Between the two body halves of a toy quadcopter, one part must hold a motor and a rotor shaft in mesh, 12 mm apart, against 0.48 N of lift, 10 mN m of peak torque and crashes; the motor may reach 75 C. From the rotor's axis at the body's seam, in mm, the halves clamp between heights -1.6 and 0 on radius 14, with 1.4 pins at ±100 degrees and a 1.7 screw at -11 degrees; the 7 x 20 motor stands at 180 degrees with its seat at -6.5, shaft down, with a 3.75 pinion; the gear's hub ends at -6.6 and needs 0.3 of upward float, its 21.4 wheel tops out at -8.2, and the propeller's foot is at 18.5, with 0.6 above the bearing. Bearings are flanged bushes, 3.5 x 2.5 with a 4.6 x 0.6 flange, and the yearly need is 400,000.

Motor and bearings sit in one moulding, so a single tool sets the 12 mm centres and the large body halves cannot disturb the mesh. PA6 is tough and stands the motor's heat.

A column 23 mm long and 5 mm across at its top takes a bush at each end. The long span steadies the overhung propeller. Its bore is drafted from both ends, so two core pins meet halfway.

The motor's sleeve is drafted too. Six crush ribs, 6.91 mm across, centre and grip the 7 mm can along straight lines. Three slits give the sleeve spring and let the rotor's wash cool the motor. A 4.2 mm hole in its floor passes the pinion.

A 1 mm web ties sleeve to column. A thin ring and three spokes, with ribs deepest at the column, carry the loads out to two pin eyes and one screw eye. The open deck leaves air paths and saves mass.

The model, in CadQuery:

```python
"""Carrier."""

import math
import cadquery as cq

DRAFT = 0.7
SLOPE = math.tan(math.radians(DRAFT))
LEAD = 0.3  # the chamfer that leads a pin, peg or boss into its hole
MODULE = 0.3
PINION_TEETH = 10
GEAR_TEETH = 70
CENTRES = MODULE * (PINION_TEETH + GEAR_TEETH) / 2
CLEAR = 1.9
RIB_T = 0.95
MOTOR_Z = -6.5
GEAR_Z = -10.2
GEAR_HUB_L = 3.6
BUSH_D = 3.5
BUSH_L = 2.5
BUSH_FLANGE_T = 0.6
END_FLOAT = 0.6
COLUMN_D, COLUMN_BORE, COLUMN_TOP = 5, 2.9, 17.3
COLUMN_FOOT = GEAR_Z + GEAR_HUB_L + END_FLOAT / 2 + BUSH_FLANGE_T
SLEEVE_D, SLEEVE_BORE, SLEEVE_GRIP, SLEEVE_TOP, SLEEVE_FLOOR, SLIT_W, WEB_TOP = 9, 7.2, 6.91, 11, 0.8, 2.6, 10.6
DECK_R, DECK_T, DECK_W, DECK_SPOKE_W, GUSSET_R, GUSSET_Z = 14, 1.6, 1, 2.2, 10.8, -5.4
POD_SCREW_ANGLE = -11
DECK_PIN_ANGLE = 100
PIN_HOLE = 1.65


def polar(r, angle, x=0):
    return x + r * math.cos(math.radians(angle)), r * math.sin(math.radians(angle))


def cone(r1, r2, height, z, way=1):
    """A cone that runs up or down from the height z, r1 at its start and r2 at its end."""
    return cq.Workplane(obj=cq.Solid.makeCone(r1, r2, height, cq.Vector(0, 0, z), cq.Vector(0, 0, way)))


def post(d, root, tip):
    """A drafted boss, or the hole that a drafted core pin leaves: d across at height tip, wider toward root."""
    radii = (d / 2 + abs(tip - root) * SLOPE, d / 2)
    return cone(*(radii if root < tip else radii[::-1]), abs(tip - root), min(root, tip))


def lead_in(d, face):
    """The countersink of a hole that runs up from the height face."""
    return cone(d / 2 + LEAD, d / 2 - LEAD, 2 * LEAD, face)


def bore(d, low, high):
    return cq.Workplane("XY", origin=(0, 0, low)).circle(d / 2).extrude(high - low)


def block(length, width, root, tip):
    """A drafted rib or pocket: length by width at height tip, larger toward root."""
    more = abs(tip - root) * SLOPE
    return (
        cq.Workplane("XY", origin=(0, 0, root))
        .rect(length + 2 * more, width + 2 * more)
        .workplane(offset=tip - root)
        .rect(length, width)
        .loft(ruled=True)
    )


def sleeve_slits():
    """Three slits, which let the sleeve grip the motor's can and the rotor's wash cool it."""
    slit = block(3, SLIT_W, SLEEVE_TOP + 1, 0.5).translate((SLEEVE_D / 2, 0, 0))
    return [slit.rotate((0, 0, 0), (0, 0, 1), angle).translate(motor) for angle in (60, 180, 300)]


def gusset():
    """The rib under a spoke of the carrier, deepest at the column."""
    run, rise = GUSSET_R - COLUMN_D / 2 - 1, -GUSSET_Z - DECK_T
    below = (
        cq.Workplane("XZ")
        .polyline(
            [
                (GUSSET_R + run, -DECK_T + rise),
                (GUSSET_R - 2 * run, -DECK_T - 2 * rise),
                (GUSSET_R + run, -DECK_T - 2 * rise),
            ]
        )
        .close()
        .extrude(DECK_W, both=True)
    )
    return block(GUSSET_R, DECK_W, -DECK_T / 2, GUSSET_Z).translate((GUSSET_R / 2, 0, 0)).cut(below)


motor, floor = (-CENTRES, 0, 0), MOTOR_Z - SLEEVE_FLOOR
eyes = [POD_SCREW_ANGLE, DECK_PIN_ANGLE, -DECK_PIN_ANGLE]

# deck: a rim, and a spoke with an eye and a gusset at each angle
deck = cq.Workplane("XY", origin=(0, 0, -DECK_T))
carrier = deck.circle(DECK_R + DECK_W / 2).circle(DECK_R - DECK_W / 2).extrude(DECK_T)
for angle in eyes:
    spoke = (
        cq.Workplane("XY", origin=(0, 0, -DECK_T))
        .moveTo(DECK_R / 2, 0)
        .rect(DECK_R, DECK_SPOKE_W)
        .extrude(DECK_T)
        .moveTo(DECK_R, 0)
        .circle((CLEAR if angle == POD_SCREW_ANGLE else PIN_HOLE) / 2 + RIB_T)
        .extrude(DECK_T)
        .union(gusset())
    )
    carrier = carrier.union(spoke.rotate((0, 0, 0), (0, 0, 1), angle))

# column, sleeve and the web between them
web_x = -(CENTRES - SLEEVE_BORE / 2 + 1) / 2
web_l = CENTRES - SLEEVE_BORE / 2 - 1.6
carrier = (
    carrier.union(post(COLUMN_D, 0, COLUMN_TOP))
    .union(post(COLUMN_D + 2 * SLOPE * (COLUMN_TOP + COLUMN_FOOT), 0, COLUMN_FOOT))
    .union(post(SLEEVE_D, 0, SLEEVE_TOP).translate(motor))
    .union(post(SLEEVE_D + 2 * SLOPE * (SLEEVE_TOP + floor), 0, floor).translate(motor))
    .union(block(web_l, DECK_W, 0, WEB_TOP).translate((web_x, 0, 0)))
    .union(block(web_l, DECK_W + 2 * SLOPE * (WEB_TOP - 5), 0, -5).translate((web_x, 0, 0)))
)

# motor seat
carrier = carrier.cut(post(SLEEVE_BORE, SLEEVE_TOP, MOTOR_Z).translate(motor))
crush_rib = bore(0.8, MOTOR_Z, SLEEVE_TOP - 4).union(cone(0.4, 0.1, 2, SLEEVE_TOP - 4))
for i in range(6):  # crush ribs centre and grip the can in its drafted seat
    x, y = polar(SLEEVE_GRIP / 2 + 0.4, 30 + 60 * i, -CENTRES)
    carrier = carrier.union(crush_rib.translate((x, y, 0)))
carrier = carrier.cut(bore(MODULE * (PINION_TEETH + 4), floor, MOTOR_Z).translate(motor))  # the pinion passes through
for slit in sleeve_slits():
    carrier = carrier.cut(slit)

# bush seats and the bore of the column
for end, way in ((COLUMN_TOP, -1), (COLUMN_FOOT, 1)):
    carrier = (
        carrier.cut(bore(BUSH_D - 0.06, *sorted((end, end + way * BUSH_L))))
        .cut(post(COLUMN_BORE, end, (COLUMN_TOP + COLUMN_FOOT) / 2))
        .cut(cone(BUSH_D / 2 + 0.1, BUSH_D / 2 - 0.03, 0.4, end, way))
    )

# holes of the eyes
for angle in eyes:
    eye = (*polar(DECK_R, angle), 0)
    carrier = carrier.cut(
        bore(CLEAR if angle == POD_SCREW_ANGLE else PIN_HOLE, -DECK_T, 0).translate(eye)
    ).cut(lead_in(CLEAR if angle == POD_SCREW_ANGLE else PIN_HOLE - 0.2, -DECK_T).translate(eye))

result = carrier
```
